The wires in a robot's last joint wind and unwind in a loop as the tool turns up to 270° each way. They need a floor to lie on, and a fixed point where they are tied. Positions are from the joint's axis.

- The space is a round bore of 62 mm.
- The wires come down the middle, from a tube mouth 9 mm above the floor. They must leave past one side of the floor to a circuit board below.
- Two posts with M3 threads end at floor level, at x = -8.7 mm, y = ±19.6 mm. Nothing else is available to hold it.
- The bundle is 4 mm thick and is tied at x = -8.7 mm, y = 10 mm, lying along x. A thin camera cable is tied beside it.
- The floor turns with the tool. It carries only the wires.
- 1,000 a year.

Only the wires' weight rests on this floor, so a flat plate held at one side is enough. It is laser cut from 1.5 mm 5052 sheet and deburred, with no bends and no tooling.

The outline is a circle of 61 mm, which leaves 0.5 mm all round in the bore, too little for a wire to slip through. It is cut straight at x = -13 mm. The wires go down through the opening beyond that edge. The two corners there are rounded to 2.5 mm.

Two 3.4 mm holes match the posts. They lie close to the straight edge, which leaves most of the floor free for the loop.

The tie passes through two slots, 3.5 × 2 mm, on either side of the tie point. The 7 mm land between them has room for the bundle and the camera cable side by side, so one tie holds both flat.

The model, in CadQuery:

```python
"""Tie bridge. A floor under the last joint, on which the harness winds and unwinds its loop; it is tied through the two slots."""

import cadquery as cq

CLEAR = {2: 2.4, 3: 3.4, 4: 4.5, 5: 5.5, 6: 6.6, 10: 11}
SHEET = 1.5
TIE_W = 7
BRIDGE_X = -8.7
BRIDGE_Y = 19.6
BRIDGE_EDGE = -13
BRIDGE_TIE_Y = 10
BODY_BORE_R = 31
BRIDGE_POSTS = [(BRIDGE_X, side * BRIDGE_Y) for side in (1, -1)]

beyond_edge = (
    cq.Workplane("XY")
    .box(BODY_BORE_R, 2 * BODY_BORE_R, SHEET, centered=(False, True, False))
    .translate((BRIDGE_EDGE - BODY_BORE_R, 0, 0))
)
post_holes = cq.Workplane("XY").pushPoints(BRIDGE_POSTS).circle(CLEAR[3] / 2).extrude(SHEET)
tie_slots = (
    cq.Workplane("XY")
    .pushPoints([(BRIDGE_X, BRIDGE_TIE_Y + side * (TIE_W / 2 + 1)) for side in (1, -1)])
    .rect(3.5, 2)
    .extrude(SHEET)
    .edges("|Z")
    .fillet(0.5)
)

bridge = (
    cq.Workplane("XY")
    .circle(BODY_BORE_R - 0.5)
    .extrude(SHEET)
    .cut(beyond_edge)
    .edges("|Z")
    .edges("<X")
    .fillet(2.5)
    .cut(post_holes)
    .cut(tie_slots)
)

result = bridge
```
